Between the shoulder and elbow of a teaching robot, two parallel axes 123 mm apart, runs this link. It holds a servo bracket at each end. Each bracket is 50 mm across its bolting faces and gets a 2 mm packer on one of them, which makes 52 across the link, with M3 holes 21 mm inward of each axis and 7 above and below the line of the axes. Each bracket's floor lies 11.5 to 13.5 below that line and reaches 39 mm inward. The servos drop in from above, and two of each one's fixing screws are driven from the side, 34.85 inward of its axis and 5 above and below. The neighbouring links turn about both axes with cheeks 56 mm across and up to 12.5 in radius. Away from the axis each cheek runs on with a straight edge, 12.5 from its middle line at the shoulder and 9.5 at the elbow. The joints close until that line stands at 79.5° to this link at the shoulder, below it, and at 63.5° at the elbow, above it. The shoulder end bears 1.5 N m. Students will want to screw things on. 300 a year, for indoor use.

A channel open at the top lets the servos drop in and still ties both walls together. I fold it from 2 mm 5052 aluminium, which bends to a 2 mm radius without cracking. Outside it is 56 mm wide, flush with the neighbours' cheeks.

The walls are 20 mm high at the ends, 23.5 with the web, and begin 15 mm from each axis, which leaves 2.5 to the round end of a turning cheek. With the joints closed right up, the cheeks' straight edges pass closer to the walls' corners, which I therefore round to 2.5 mm: 0.8 is left at the shoulder and only 0.3 at the elbow, where about one degree more would make them touch. Across the bolt holes the two walls have a section modulus of about 130 mm³, so 1.5 N m gives 12 MPa. Thinner sheet would carry the load, but 2 mm stands up better to knocks.

The web lies level with the bracket floors, so it is cut back to 42 mm from each axis in the middle. Holes in the walls line up with the servos' screws and let a driver through. The web has an 8 mm hole ringed by four small ones, and four 4 mm holes, all free for attachments.

The model, in build123d:

```python
"""Upper arm."""

import math
from build123d import *

SHEET = 2  # thickness
BEND_R = 2
BEND = BEND_R + SHEET  # outside radius
M3_CLEAR = 3.4
SPARE_HOLE, SPARE_SMALL = 4, 3  # free holes for attachments
SERVO_L = 40.4
SERVO_NOSE = 10.1  # axis to the nearer end
SERVO_MID = SERVO_L / 2 - SERVO_NOSE
LUG_PITCH = 49.5
LUG_ACROSS = 10
LUG_FAR = SERVO_MID + LUG_PITCH / 2
HORN_PCD = 14
HORN_EYE = 8  # middle hole of the horn pattern
LINK_W = 56
OUTER, INNER = LINK_W / 2, LINK_W / 2 - SHEET
UPPER_L = 123
WALL_HALF, END_HALF, END_IN, END_L, END_R, WEB_Z = 9.5, 10, 15, 11, 2.5, 14
WEB_IN, WEB_CUT, WEB_NECK, WEB_HOLES = 37.5, 4.5, 19, (26.5, 36)
BOLT_X, BOLT_Z = 21, 7  # bracket to channel wall
Y = Vector(0, 1, 0)
Z = Vector(0, 0, 1)


def polar(r, angle):
    return r * math.cos(math.radians(angle)), r * math.sin(math.radians(angle))


def outline(*corners):
    """A polygon; a third number rounds that corner."""
    if sum(a[0] * b[1] - b[0] * a[1] for a, b in zip(corners, corners[1:] + corners[:1])) < 0:
        corners = corners[::-1]
    with BuildSketch() as shape:
        Polygon(*[c[:2] for c in corners], align=None)
        for x, y, r in (c for c in corners if len(c) == 3):
            fillet(shape.vertices().sort_by_distance((x, y, 0))[0], r)
    return shape.sketch


def both_sides(half):
    """Corners on the +y side, followed by their mirror images."""
    return [*half, *[(x, -y, *r) for x, y, *r in reversed(half)]]


def holes(d, *centres):
    with BuildSketch() as shape:
        with Locations(*centres):
            Circle(d / 2)
    return shape.sketch


def horn_pattern(at=(0, 0), turn=0, d=M3_CLEAR, eye=HORN_EYE):
    with BuildSketch() as shape:
        with Locations(at):
            Circle(eye / 2)
            with PolarLocations(HORN_PCD / 2, 4, turn):
                Circle(d / 2)
    return shape.sketch


def bend(start, end, first, last, t=SHEET, r=BEND_R):
    """A bend in sheet about the line from start to end, between two outward normals."""
    run, turn = Vector(end) - Vector(start), first.get_angle(last)
    with BuildPart() as piece:
        with BuildSketch(Plane(start, x_dir=first, z_dir=first.cross(last))):
            Circle(r + t)
            Circle(r, mode=Mode.SUBTRACT)
            Polygon((0, 0), (3 * (r + t), 0), polar(3 * (r + t), turn), align=None, mode=Mode.INTERSECT)
        extrude(amount=run.length, dir=run.normalized())
    return piece.part


def wall(y):
    """The x-z plane at y; its sketches extrude toward -y."""
    return Plane.XZ.offset(-y)


def bracket_end(axis, way):
    """The end of a channel wall that holds a bracket: its bolts, a spare hole, and two driver holes in line with the servo's lugs."""
    corners = [(axis + way * (END_IN + END_L + 2), WALL_HALF), (axis + way * (END_IN + END_L), END_HALF), (axis + way * END_IN, END_HALF, END_R)]
    bolts = [(axis + way * BOLT_X, z) for z in (-BOLT_Z, 0, BOLT_Z)]
    return corners, bolts + [(axis + way * LUG_FAR, s * LUG_ACROSS / 2) for s in (-1, 1)]


def channel(side, start, end):
    """Two walls of that outline, joined by a pierced web that is cut back to clear the brackets."""
    flat, fold = OUTER - BEND, BEND - WEB_Z
    with BuildPart() as link:
        with BuildSketch(wall(OUTER), wall(-INNER)):
            add(side)
            add(outline((start, fold), (end, fold), (end, -WALL_HALF), (start, -WALL_HALF)))
        with BuildSketch(Plane.XY.offset(-WEB_Z)):
            add(outline(*both_sides([(start + WEB_CUT, WEB_NECK), (start, flat - 2), (start, flat), (end, flat), (end, flat - 2), (end - WEB_CUT, WEB_NECK)])))
            add(horn_pattern(((start + end) / 2, 0), d=SPARE_SMALL), mode=Mode.SUBTRACT)
            with Locations(((start + end) / 2, 0)), GridLocations(*WEB_HOLES, 2, 2):
                Circle(SPARE_HOLE / 2, mode=Mode.SUBTRACT)
        extrude(amount=SHEET)
        for s in (-1, 1):
            add(bend((start, s * flat, fold), (end, s * flat, fold), -Z, Y * s))
    return link.part


(low, low_holes), (high, high_holes) = bracket_end(0, 1), bracket_end(UPPER_L, -1)
with BuildPart() as arm:
    with BuildSketch(mode=Mode.PRIVATE) as side:
        add(outline(*both_sides(low[::-1] + high)))
        add(holes(M3_CLEAR, *low_holes, *high_holes), mode=Mode.SUBTRACT)
    add(channel(side.sketch, WEB_IN, UPPER_L - WEB_IN))

result = arm.part
```
